The moving end of a vacuum switch is closed by a cap that also holds the stem's guide. Datum is the cap's outer floor face. A steel guide seat, 45 mm across, is brazed against that face, and its 39.9 mm boss passes through. The cap's rim is brazed to a copper flange at 6.7 mm, under a ceramic end face that spans 65 to 70.5 mm diameter. A copper shield inside has its floor at 1.8 mm. A strip of 10 × 4 × 0.3 mm is spot welded on the inner floor, 28 mm from the axis. Air presses from outside, and a side pull of 60 N acts on the stem 35 mm below the datum. The cap surrounds 630 A of alternating current, so it must not be magnetic. The yearly number is 20,000.

A plain cup is enough here: the stem slides through the guide, so its growth in length does not load the cap. The material is 304L, non-magnetic, weldable, and nickel plated for brazing. It is drawn in one piece from 0.8 mm sheet.

The cup is 67 mm across, which puts its edge on the flange directly under the ceramic. The wall ends at 6.7 mm. A 40 mm hole leaves 0.1 mm round the boss's diameter for braze.

The side pull gives 60 N × 35 mm = 2.1 N m. Across the 10 mm of free floor outside the seat this bends the sheet to about 60 MPa. Air pressure adds about as much, and the sum is still under the yield of annealed 304L. The inside bend is 1.6 mm, twice the thickness, so the floor stays flat to 31 mm from the axis and the strip lies flat.

The model, in CadQuery:

```python
"""Moving cap."""

import cadquery as cq

DRAW_RADIUS = 2  # inside radius of drawn sheet, in thicknesses
CAP_D = 67
MOVING_CAP_H = 7.5
MOVING_CAP_T = 0.8
COPPER_T = 0.8
BOSS_HOLE = 40


def cup_line(d, height, hole, t):
    """Middle line of a cup that stands on its pierced floor."""
    wall = (d - t) / 2
    return [(hole / 2, t / 2), (wall, t / 2), (wall, height)]


MOVING_CAP_LINE = cup_line(CAP_D, MOVING_CAP_H - COPPER_T, BOSS_HOLE, MOVING_CAP_T)
(hole_r, floor), (wall, _), (_, rim) = MOVING_CAP_LINE
half = MOVING_CAP_T / 2
radius = (DRAW_RADIUS + 0.5) * MOVING_CAP_T

result = (
    cq.Workplane("XZ")
    .moveTo(hole_r, floor - half)
    .lineTo(wall - radius, floor - half)
    .tangentArcPoint((wall + half, floor + radius), relative=False)
    .lineTo(wall + half, rim)
    .lineTo(wall - half, rim)
    .lineTo(wall - half, floor + radius)
    .tangentArcPoint((wall - radius, floor + half), relative=False)
    .lineTo(hole_r, floor + half)
    .close()
    .revolve(360, (0, 0, 0), (0, 1, 0))
)
```
